- Needed: 60,000 a year, three in each towel shelf.
- Job: span the two side arms and carry folded towels, with air passing between the rods.
- Datum: the mid-plane between the arms. Their axes are 300 mm to each side, level and parallel.
- Each arm is a 16 mm brass tube with a 9 mm bore. A 9.1 mm hole in its inner side keeps full diameter to 1.5 mm from the arm's axis and opens into the bore.
- The rod must never turn or work loose.
- Load: 25 N spread along the rod.
- The whole shelf is held to 2 kg, so mass counts.
- Steamy room, with a bright chrome look to match the arms.

The holes set a 9 mm outside; wall, length and material are open. I choose light-drawn brass tube, C260, with a 1.2 mm wall. It brazes to the arms and takes the same plating.

Under 25 N it sags between 0.6 mm with fixed ends and 2.8 mm with free ends, and the bending stress is at most 37 MPa. A 0.8 mm wall would sag 31% more. A solid rod would be 41% stiffer but weigh more than twice as much.

The length is 596 mm, so each end stops 2 mm from the arm's axis and has 0.5 mm to spare in its hole. The open ends lie in the arms' bores, which lets hot gas out during joining. At this volume a square saw cut and a deburr are all the work the rod gets.

The part in OpenSCAD (millimetres):

```openscad
// Shelf rod.

$fn = 96;

CENTRES = 600;
ROD_D = 9;  // outside
ROD_WALL = 1.2;
ROD_SHORT = 2;  // each end stops this far from an arm's axis, and vents into its bore
ROD_LENGTH = CENTRES - 2 * ROD_SHORT;

rotate([0, 90, 0])
    linear_extrude(ROD_LENGTH, center = true)
        difference() {
            circle(d = ROD_D);
            circle(r = ROD_D / 2 - ROD_WALL);
        }
```
